A servo's middle housing carries the gear axes above the motor and must pass a 41.5x20.6 mm opening; 60,000 a year. In mm, with z0 at its lower rim and x from its middle, it holds a 9x3 bearing (x-10.1, top z17.8) over a 10 square potentiometer (face z13.8, 4.5 deep, 6.5 bush, clamped by a 2x6 washer-head screw at x-3), a 5x1.3 bush (x1.1, top z18.1), a 17x18 motor (x10.2, face z15.9, 6x1 boss, two M1.6 screws 10 apart in y, 3.5 pinion up to z19.5), a 1.5 pin (x10.5) whose gear stands at z24.35 and is hollow, 7.6 across, from z19.65, and a 19.3x17.1 board (from x-18.8, top z4.2). A 15.8 wheel drops in round x1.1 to z18.1, the upper housing seats at z20.5 with four 2 mm screws on 35.8x15.4, and a 2 mm stop pin above z19.1, 5.9 from the bearing's axis, pushes with 120 N, 95 degrees either side of -x.

Many seats must keep their places in one piece, so I mould it in PA6-GF30. Every seat draws along z, and the walls have 0.6 degrees of draft.

A deck 1.9 mm thick parts gears from motor. The body is 40.8 x 20.1 mm with 1.3 mm walls, hollowed to 17.7 mm round the motor, which leaves 1.2 mm there.

The 1.5 mm pin stands almost over the motor pinion and can't reach the deck. A hood with a 1 mm roof therefore bridges the pinion, and a 4 mm post on it holds the pin 3.65 mm deep. The hood's top and the post fit inside the hollow gear. Both are cut back on the wheel's side, so that the wheel drops straight past.

Two lugs with round cradles take the stop pin and run out to the side walls. Lips on the upper rim locate the next housing. Cheeks keep the potentiometer from turning, and ledges hold the board down. The screw passages are cored from both ends.

The model, in CadQuery:

```python
"""Middle case. The lower rim lies at z = 5.6 here, so every level is 5.6 more than in the brief."""

from math import radians, tan
import cadquery as cq

LENGTH, WIDTH, CORNER = 40.8, 20.1, 1.2
WALL, RIB, INSIDE_R, DRAFT = 1.3, 1.0, 0.5, 0.6
LOW_SEAM = 5.6
SEAM = 26.1
SCREW_PITCH = (35.8, 15.4)
PILOT_RUNOUT = 0.8
SCREW_HOLE = 2.2
SCREW_PILOT = 1.7
SCREW_BOSS = 4.2
LIP_T = 0.8
LIP_H = 0.8
LIP_SPAN, LIP_SIDE, LIP_END = (39.0, 18.3), 30.0, 10.0
DECK_Z = 23.4
SEAT_Z = 21.5
LEAD_IN = 0.3
SEAT_PLAY, SLIP, PRESS, LIGHT_PRESS = 0.1, 0.04, 0.04, 0.01  # fits, on the diameter

WHEEL_1_TIP_D = 0.3 * (52 + 2 - 2 * 0.66)  # module 0.3, 52 teeth, shift -0.66
OUTPUT_CENTRES, END_CENTRES, MOTOR_CENTRES = 11.2, 9.4, 9.1  # from the centre pin
FACE_1 = 1.0
FACE_3 = 1.6
STUB_2_L = 2.1
EDGE = 0.1
RIM_GAP = 0.3
END_PLAY, GEAR_GAP = 0.2, 0.55  # toothed faces that overlap stay 0.35 apart with all end play taken up
END_PIN = (1.5, 9.8)
BUSH_D = 5.0
BUSH_L = 1.3
BUSH_PROUD = 0.1
BUSH_Z = (22.4, 34.4)
PIN_BOSS, PIN_LEAD, PIN_TOP_Z, END_PIN_ROOM = 3.8, 0.2, 36.4, 0.3
TOWER_D, TOWER_ROOM, TOWER_ROOF_Z, TOWER_POST = 6.4, (4.7, 4.15), 25.6, 4.0
OUTPUT_X = -10.1
CENTRE_X = OUTPUT_X + OUTPUT_CENTRES
END_X, MOTOR_X = CENTRE_X + END_CENTRES, CENTRE_X + MOTOR_CENTRES
GEAR_1_Z = BUSH_Z[0] + BUSH_L
GEAR_2_Z = GEAR_1_Z + FACE_1 + GEAR_GAP
WHEEL_3_Z = BUSH_Z[1] - END_PLAY - FACE_3
HAT_H = WHEEL_3_Z - GEAR_GAP - GEAR_2_Z
TOWER_Z = GEAR_2_Z + HAT_H - STUB_2_L
END_PIN_Z = PIN_TOP_Z - END_PIN_ROOM - END_PIN[1]
UPPER_BEARING, LOWER_BEARING = (6, 10, 3), (5, 9, 3)  # MR106ZZ and MR95ZZ
LOWER_BEARING_Z = DECK_Z - LOWER_BEARING[2]
STOP_R = 5.9
STOP_PIN = (2, 10)
LUG_T = 3.2
TRAVEL = 95  # degrees each way to the stops
MOTOR_BAY = 17.7
MOTOR_BOSS, MOTOR_SCREWS, MOTOR_SCREW_HOLE = (6, 1.0), 10, 1.8
POT_SIZE = 10
POT_H = 4.5
POT_BUSH = (6.5, 0.7)
POT_Z = LOWER_BEARING_Z - RIB
CHEEK_L = 8
POT_SCREW_X = OUTPUT_X + (POT_SIZE + SCREW_BOSS) / 2
POT_SCREW_L = 6
POT_BOSS_Z = POT_Z - POT_H + END_PLAY  # short of the potentiometer's back, so that the screw's washer clamps it
BOARD_X = (-18.8, 0.5)
BOARD_T = 1.0
BOARD_Z = 8.8
LEDGE_X = (-13.5, -3.0)
LEDGE_DEPTH = 1.0


def level(z):
    return cq.Workplane("XY", origin=(0, 0, z))


def slab(length, width, radius, z):
    """A rounded rectangle on the centre line, at height z."""
    return level(z).placeSketch(cq.Sketch().rect(length, width).vertices().fillet(radius))


def lips(z):
    """The four straight lips of the upper seam."""
    sides = level(z).rarray(1, LIP_SPAN[1] - LIP_T, 1, 2).rect(LIP_SIDE, LIP_T).extrude(LIP_H)
    ends = level(z).rarray(LIP_SPAN[0] - LIP_T, 1, 2, 1).rect(LIP_T, LIP_END).extrude(LIP_H)
    return sides.union(ends)


def turned(*corners):
    """A solid turned about z from (diameter, z) corners."""
    outline = cq.Workplane("XZ").polyline([(d / 2, z) for d, z in corners]).close()
    return outline.revolve(360, (0, 0, 0), (0, 1, 0))


def bore(x, d, z, depth, lead=LEAD_IN):
    """A blind bore with a lead-in, from its mouth at z; a negative depth goes down."""
    throat = z + lead if depth > 0 else z - lead
    hole = turned((0, z), (d + 2 * lead, z), (d, throat), (d, z + depth), (0, z + depth))
    return hole.translate((x, 0, 0))


def stop_lugs(z, height):
    """Two lugs that run out to the side walls, clear of the bearings' way in, each with a cradle that the stop pin lies in at the end of its travel."""
    lug = (
        cq.Workplane("XY", origin=(UPPER_BEARING[1] / 2 + LEAD_IN, -LUG_T, 0))
        .box(WIDTH / 2, LUG_T, height, centered=False)
        .cut(level(0).center(STOP_R, 0).circle(STOP_PIN[0] / 2).extrude(height))
        .rotate((0, 0, 0), (0, 0, 1), 180 - TRAVEL)
        .translate((OUTPUT_X, 0, z))
    )
    between_lips = level(z).rect(LENGTH, LIP_SPAN[1] - LIP_T).extrude(height)
    return lug.union(lug.mirror("XZ")).intersect(between_lips)


def hanging_ribs(xs, y, length, width, z):
    """Pairs of ribs at y and -y that hang from the motor bay's roof and taper to length by width at height z."""
    height = SEAT_Z - z
    spread = 2 * height * tan(radians(DRAFT))
    return (
        level(SEAT_Z)
        .workplane(invert=True)
        .pushPoints([(x, side * y) for x in xs for side in (-1, 1)])
        .rect(length + spread, width + spread)
        .extrude(height, taper=DRAFT)
    )


def middle_case_room():
    """The motor bay under the deck, less the bosses and ribs that hang into it."""
    x, y, roof = LENGTH / 2 - WALL, WIDTH / 2 - WALL, SEAT_Z
    room = (
        slab(2 * x, 2 * y, CORNER, LOW_SEAM)
        .extrude(roof - LOW_SEAM, taper=DRAFT)
        .faces(">Z")
        .edges()
        .fillet(INSIDE_R)
    )
    # the side walls are hollowed a little for the motor's can
    room = room.union(
        level(LOW_SEAM).center(MOTOR_X, 0).circle(MOTOR_BAY / 2).extrude(roof - LOW_SEAM, taper=DRAFT)
    )
    room = room.cut(
        level(LOW_SEAM)
        .rarray(*SCREW_PITCH, 2, 2)
        .circle(SCREW_BOSS / 2)
        .extrude(roof - LOW_SEAM, taper=-DRAFT)
    )
    # bearing cup
    room = room.cut(
        level(POT_Z).center(OUTPUT_X, 0).circle(LOWER_BEARING[1] / 2 + WALL).extrude(roof - POT_Z)
    )
    # cheeks that keep the potentiometer from turning, and the boss for its screw
    cheek_y = (POT_SIZE + RIB) / 2 + SEAT_PLAY
    room = room.cut(hanging_ribs([OUTPUT_X], cheek_y, CHEEK_L, RIB, POT_Z - POT_H / 2))
    room = room.cut(
        level(POT_BOSS_Z)
        .center(POT_SCREW_X, 0)
        .circle(PIN_BOSS / 2)
        .extrude(roof - POT_BOSS_Z, taper=-DRAFT)
    )
    # four ledges over the board, and two stops at its motor end
    room = room.cut(hanging_ribs(LEDGE_X, y, RIB, 2 * LEDGE_DEPTH, BOARD_Z + BOARD_T))
    stop_x = BOARD_X[1] + END_PLAY + RIB / 2
    return room.cut(hanging_ribs([stop_x], y, RIB, 2 * LEDGE_DEPTH, BOARD_Z - BOARD_T))


def pin_tower():
    """A hood over the motor pinion, with a post for the end pin. Both stand clear of the first wheel, which drops straight past them."""
    hood_h = TOWER_ROOF_Z + RIB - DECK_Z
    hood = (
        level(DECK_Z)
        .center(MOTOR_X, 0)
        .circle(TOWER_D / 2)
        .extrude(hood_h)
        .cut(level(DECK_Z).center(CENTRE_X, 0).circle(WHEEL_1_TIP_D / 2 + RIM_GAP).extrude(hood_h))
    )
    post = (
        cq.Sketch()
        .push([(END_X, 0)])
        .circle(TOWER_POST / 2)
        .push([(CENTRE_X, 0)])
        .circle(WHEEL_1_TIP_D / 2 + EDGE, mode="s")
        .reset()
        .clean()
    )
    return hood.union(level(TOWER_ROOF_Z).placeSketch(post).extrude(TOWER_Z - TOWER_ROOF_Z, taper=DRAFT))


def pinion_room():
    floor = SEAT_Z + MOTOR_BOSS[1]
    room = turned((0, floor), (TOWER_ROOM[0], floor), (TOWER_ROOM[1], TOWER_ROOF_Z), (0, TOWER_ROOF_Z))
    return room.translate((MOTOR_X, 0, 0))


waist = (LOW_SEAM + SEAM) / 2
case = slab(LENGTH, WIDTH, CORNER, LOW_SEAM).extrude(SEAM - LOW_SEAM, taper=DRAFT)
# the deck lies sunk inside the rim; lips locate the top case
case = case.cut(
    level(DECK_Z)
    .rect(LIP_SPAN[0] - 2 * LIP_T, LIP_SPAN[1] - 2 * LIP_T)
    .extrude(SEAM - DECK_Z)
    .cut(level(DECK_Z).rarray(*SCREW_PITCH, 2, 2).circle(SCREW_BOSS / 2).extrude(SEAM - DECK_Z))
)
case = (
    case.union(lips(SEAM))
    .faces(">Z")
    .edges()
    .filter(
        lambda e: abs(e.Center().x) > LIP_SPAN[0] / 2 - EDGE or abs(e.Center().y) > LIP_SPAN[1] / 2 - EDGE
    )
    .chamfer(LEAD_IN)
)
# the lower stop lugs, the pad round the centre pin's bush, and the end pin's tower
case = case.union(stop_lugs(DECK_Z, SEAM + LIP_H - DECK_Z))
case = case.union(
    level(DECK_Z).center(CENTRE_X, 0).circle(BUSH_D / 2 + RIB).extrude(GEAR_1_Z - BUSH_PROUD - DECK_Z)
)
case = case.union(pin_tower())
case = case.cut(middle_case_room())
# lower bearing seat and the potentiometer's pilot
case = case.cut(bore(OUTPUT_X, LOWER_BEARING[1] - PRESS, DECK_Z, -LOWER_BEARING[2]))
case = case.cut(bore(OUTPUT_X, POT_BUSH[0] + SEAT_PLAY, POT_Z, LOWER_BEARING_Z - POT_Z))
case = case.cut(bore(POT_SCREW_X, SCREW_PILOT, POT_BOSS_Z, POT_SCREW_L + PILOT_RUNOUT))
# seats for the bush and the end pin, each with a floor to press against
case = case.cut(bore(CENTRE_X, BUSH_D - PRESS, GEAR_1_Z - BUSH_PROUD, BUSH_PROUD - BUSH_L, PIN_LEAD))
case = case.cut(bore(END_X, END_PIN[0] - LIGHT_PRESS, TOWER_Z, END_PIN_Z - TOWER_Z, PIN_LEAD))
# the motor's pilot, the room for its pinion, and its screw holes
case = case.cut(bore(MOTOR_X, MOTOR_BOSS[0] + SLIP, SEAT_Z, MOTOR_BOSS[1] + EDGE))
case = case.cut(pinion_room())
case = case.cut(
    level(SEAT_Z)
    .center(MOTOR_X, 0)
    .rarray(1, MOTOR_SCREWS, 1, 2)
    .circle(MOTOR_SCREW_HOLE / 2)
    .extrude(DECK_Z - SEAT_Z)
)
# screw passages, cored from both ends
cores = level(waist).rarray(*SCREW_PITCH, 2, 2).circle(SCREW_HOLE / 2).extrude(SEAM - waist, taper=-DRAFT)
case = case.cut(cores).cut(cores.mirror("XY", (0, 0, waist)))

result = case
```
